A robot gripper for 0.5 kg teaching blocks closes two of these fingers in parallel. They should yield a little to uneven blocks, yet press flat.

Datum: the axis of the post that holds the finger; x away from the block, y forward.

- Held between two plates by a 6.35 mm post at (0, 0), an M3 screw at (-2, 8) and a 3 mm pin at (11.5, 3.3).
- Height free between the moving parts: 16.1 mm.
- When closed, the gripper's middle plane lies at x = -10.7.
- Gripping length: to at least y = 50.
- A separate silicone sleeve, 1.2 mm thick, is pulled on over the tip and must stay on.
- Force: 12 to 21 N on the gripping face, and up to 32 N with the servo stalled.
- 400 a year, one shape for left and right.

Yielding yet pressing flat suggests a ribbed wedge in a tough elastomer. TPU of 95 Shore A is moulded in one shot, parted in its middle plane, so the same finger turned over serves the other side.

Seen from above it narrows from 21.5 mm at the heel to 4 mm at the tip, 56 mm forward. Slanted windows leave a face wall of 1.8 mm and a back of 1.7 mm, joined by ribs; the draft makes both 0.2 mm thinner at top and bottom. Under load the tip bends away from the block, so the holes are turned to give the finger 3° of toe-in.

The windows also give the sleeve something to catch in, and a last one near the tip keys its cap.

The root is 16 mm high to fit its gap, and the height falls toward the tip. Draft of 0.75° lets it leave the mould. A 32 N push at 50 mm makes 1.6 N m at the root, which the post, screw and pin hold together.

CAD program (build123d, mm):

```python
"""Finger."""

from math import acos, atan2, cos, degrees, hypot, radians, sin, tan
from build123d import *

def polar(r, angle, about=(0, 0)):
    return (about[0] + r * cos(radians(angle)), about[1] + r * sin(radians(angle)))


def both(value):
    return (-value, value)


def swung(point, angle):
    return polar(hypot(*point), degrees(atan2(point[1], point[0])) + angle)


FINGER_HEIGHT = 16
POST_D = 6.35
FINGER_FACE = -5.5
FINGER_TIP = 56
FINGER_SCREW = (-2, 8)
FINGER_PIN = (11.5, 3.3)
TOE_IN = 3
FINGER_HEEL, FINGER_POINT = (16, 0), (-1.5, FINGER_TIP)
FINGER_ROOT = -8
FINGER_NECK = 13
FINGER_TIP_HEIGHT = 13
FINGER_WALL = 1.8
DRAFT = 0.75
ON = (Align.CENTER, Align.CENTER, Align.MIN)
CUT = Mode.SUBTRACT


def rounded(corners, radius=0, mode=Mode.ADD):
    """A polygon whose corners are (x, y), or (x, y, a radius of their own)."""
    ends = []
    for before, here, after in zip([corners[-1], *corners], corners, [*corners[1:], corners[0]]):
        r, p = here[2] if len(here) > 2 else radius, Vector(*here[:2])
        a, b = (Vector(*before[:2]) - p).normalized(), (Vector(*after[:2]) - p).normalized()
        half = acos(max(-1, min(1, a.dot(b)))) / 2
        ends.append((p + a * (r / tan(half)), p + (a + b).normalized() * (r / sin(half) - r), p + b * (r / tan(half))) if r else (p, None, p))
    edges = []
    for (a, middle, b), (following, _, _) in zip(ends, [*ends[1:], ends[0]]):
        if middle is not None:
            edges.append(Edge.make_three_point_arc(a, middle, b))
        if (following - b).length > 1e-6:
            edges.append(Edge.make_line(b, following))
    face = Face(Wire(edges))
    add(face if face.normal_at().Z > 0 else -face, mode=mode)


def about_x(half):
    return half + [(p[0], -p[1], *p[2:]) for p in reversed(half)]


def rod(d, z0, z1, points=((0, 0),), mode=Mode.ADD):
    with Locations(*[(x, y, min(z0, z1)) for x, y in points]):
        Cylinder(d / 2, abs(z1 - z0), align=ON, mode=mode)


def finger_back(v):
    """How far out the finger's back lies, at v along it."""
    return FINGER_HEEL[0] + (FINGER_POINT[0] - FINGER_HEEL[0]) * (v - FINGER_HEEL[1]) / (FINGER_POINT[1] - FINGER_HEEL[1])


def finger_taper(skin=0):
    """Trims a finger's top and bottom, which close in toward its tip."""
    root, tip = FINGER_HEIGHT / 2 + skin, FINGER_TIP_HEIGHT / 2 + skin
    beyond_tip = tip + (tip - root) * 5 / (FINGER_TIP - FINGER_NECK)
    with BuildSketch(Plane.YZ) as profile:
        rounded(about_x([(-12, root), (FINGER_NECK, root), (FINGER_TIP + 5, beyond_tip)]))
    extrude(profile.sketch, 30, both=True, mode=Mode.INTERSECT)


def solid_finger(skin=0):
    """A finger without its windows."""
    with BuildPart() as p:
        with BuildSketch():
            rounded([(FINGER_FACE, FINGER_ROOT), FINGER_HEEL, FINGER_POINT, (FINGER_FACE, FINGER_TIP)], 1)
        extrude(amount=FINGER_HEIGHT / 2 + 1, both=True, taper=DRAFT)
        finger_taper(skin)
    return p.part


wall, slant, blank = FINGER_WALL, 3, solid_finger()
with BuildPart() as p:
    add(blank)
    with BuildSketch():
        for v in (13.5, 21.5, 29.5, 37.5):
            rounded([(FINGER_FACE + wall, v), (finger_back(v + slant) - wall, v + slant), (finger_back(v + 6.2 + slant) - wall, v + 6.2 + slant), (FINGER_FACE + wall, v + 6.2)], 0.6)
        rounded([(5, 0.5), (8, 6), (finger_back(7) - wall, 7), (finger_back(14.5) - wall, 14.5), (2.2, 12.4), (2.2, 5.5)], 0.6)
        rounded([(FINGER_FACE + wall, 45.5), (finger_back(47.5) - wall, 47.5), (finger_back(51) - wall, 51), (FINGER_FACE + wall, 51)], 0.6)  # it keys the sleeve's cap
    extrude(amount=FINGER_HEIGHT / 2 + 1, both=True, taper=-DRAFT, mode=CUT)
    for d, point in ((POST_D + 0.15, (0, 0)), (3.2, FINGER_SCREW), (3, FINGER_PIN)):
        rod(d, *both(FINGER_HEIGHT), [swung(point, -TOE_IN)], CUT)

result = p.part
```
